- Carries a small USB camera on the deck of an indoor robot car that often runs into walls.
- The camera weighs 22 g and is 50 mm wide, 27 mm high and 21 mm deep. An M3 threaded rod runs across through it, 12.5 mm behind its front and 17 mm above its underside.
- Datum: the deck's top, directly below the rod. The rod's axis is 22.2 mm above it.
- The deck is 1.6 mm thick, with one 3.2 mm hole for M3, 1.5 mm ahead of the datum and in the middle of the camera's width. The screw is 6 mm long and goes in from below.
- The user tilts the camera by hand, at least 5° down and 15° up, and it must stay where it is put.
- 3,000 a year.

Friction has to hold the tilt, so the bracket needs arms that nuts on the rod can squeeze against the camera's sides. A U of 1.5 mm steel does this: stiff enough for knocks, yet the arms still close under the nuts. At 3,000 a year I laser-cut the blank, bend it twice and paint it, with no press tool.

The inside is 50 mm, the camera's own width. The arms are 13 mm wide and end 4 mm above the rod's axis, with rounded corners. All holes are 3.4 mm, which allows for the bends' scatter.

One hole in the base takes the deck screw. With a 2.4 mm nut on the base, the stack is 3.9 mm high under a camera that sits 5.2 mm above the deck. That lets the camera tilt about 17° up before its underside meets the nut. The 6 mm screw ends 4.4 mm above the deck and leaves the same tilt; an 8 mm one would end at 6.4 mm and hit the camera. The inside bend radius is 1.5 mm, equal to the sheet.

The model, in build123d:

```python
"""Camera bracket. A U whose back, z = 0, lies on the deck."""

from build123d import *

BOARD = 1.6
PILLAR = 8
SOCKET_H, PIN_BODY = 8.5, 2.5  # 2.54 mm stacking headers
STACK_GAP = SOCKET_H + PIN_BODY
TERMINAL_H = 10
DRIVER_Z = TERMINAL_H + BOARD
CONTROLLER_Z = DRIVER_Z + STACK_GAP + BOARD
DECK_Z = CONTROLLER_Z + PILLAR
CAMERA_W = 50
TILT_Y = -98.5
TILT_Z = 10
CAMERA_SCREW_Y = -100
BRACKET_T, BRACKET_W, BRACKET_BEND, BRACKET_END, BRACKET_CORNER, BRACKET_HOLE = 1.5, 13, 1.5, 4, 3, 3.4
BRACKET_HOLE_Z = DECK_Z - TILT_Z
BRACKET_SCREW_Y = CAMERA_SCREW_Y - TILT_Y

height, half = BRACKET_HOLE_Z + BRACKET_END, CAMERA_W / 2
with BuildPart() as bracket:
    with BuildSketch(Plane.XZ) as section:
        Rectangle(2 * (half + BRACKET_T), height, align=(Align.CENTER, Align.MIN))
        with Locations((0, BRACKET_T)):
            Rectangle(2 * half, height, align=(Align.CENTER, Align.MIN), mode=Mode.SUBTRACT)
        fillet(section.vertices().group_by(Axis.Y)[1], BRACKET_BEND)
        fillet(section.vertices().group_by(Axis.Y)[0], BRACKET_BEND + BRACKET_T)
    extrude(amount=BRACKET_W / 2, both=True)
    fillet(bracket.edges().filter_by(Axis.X).group_by(Axis.Z)[-1], BRACKET_CORNER)
    with Locations(Pos(0, 0, BRACKET_HOLE_Z) * Rot(0, 90, 0)):
        Hole(BRACKET_HOLE / 2)
    with Locations((0, BRACKET_SCREW_Y)):
        Hole(BRACKET_HOLE / 2)

result = bracket.part
```
